- Cross member over the axle of a small unmanned vehicle. It ties the two upper frame rails together where the dampers push.
- Datum: ground level, middle of the axle.
- Rails: 40 mm square steel, centres 740 mm up, inner faces 380 mm apart.
- Damper eyes: 330 mm to each side, 760 mm up, on steel lugs that stand on this member and the rails. At full bump each pushes about 8.5 kN upward and inward, 41° from vertical: 5.5 kN from its spring, the rest from a rubber stop, by estimate.
- The gearbox hangs on to it by an M12 bolt, 682 mm up and near the middle, which pulls 5.8 kN fore or aft at peak axle torque.
- Free height: 700 to 775 mm above ground.
- Road dirt and salt; 20 a year.

Both dampers bend this member at once, and the gearbox bends it in the other plane, so a closed square section suits it. I saw it from 40 x 40 mm S355 tube, the same outside size as the rails, so that its faces lie flush with theirs for welding. Length is 380 mm with square ends, a butt fit between the rails.

The wall is 5 mm. Each damper's moment about its rail is 6.4 kN x 120 mm + 5.6 kN x 20 mm = 880 N m. The gearbox adds 5.8 kN x 380 / 4 = 550 N m. With a section modulus of about 6,750 mm³ these give 130 + 82 MPa, or about 220 MPa with the end thrust. A 2.5 mm wall would reach about 355 MPa, where this steel yields.

There are no holes: lugs are welded on. Powder coat follows after welding.

CAD program (build123d, mm):

```python
"""Tower tube, drawn from the middle of one end, with z running across the vehicle.
That end lies 740 above the ground and 190 to one side of the axle's middle."""

from build123d import *

X, Y, Z = Vector(1, 0, 0), Vector(0, 1, 0), Vector(0, 0, 1)
CUT = Mode.SUBTRACT


def frame(origin, z_dir=Z, x_dir=None):
    """A plane at origin that looks along z_dir."""
    z_dir = Vector(z_dir).normalized()
    guide = Vector(x_dir) if x_dir is not None else X if abs(z_dir.X) < 0.9 else Y
    return Plane(Vector(origin), guide - z_dir * guide.dot(z_dir), z_dir)


TUBE = 40
TOWER_WALL = 5
TOWER_R = 6
RAIL_Y = 210
RAIL_IN = RAIL_Y - TUBE / 2
length = 2 * RAIL_IN
mitres = (0, 0)
wall = TOWER_WALL
r = TOWER_R

with BuildPart() as bar:
    with BuildSketch(Plane.XY.offset(-TUBE)):
        RectangleRounded(TUBE, TUBE, r)
        RectangleRounded(TUBE - 2 * wall, TUBE - 2 * wall, r - wall, mode=CUT)
    extrude(amount=length + 2 * TUBE)
    split(bisect_by=frame((0, 0, 0), Z.rotate(Axis.Y, -mitres[0])), keep=Keep.TOP)
    split(bisect_by=frame((0, 0, length), Z.rotate(Axis.Y, -mitres[1])), keep=Keep.BOTTOM)

result = bar.part
```
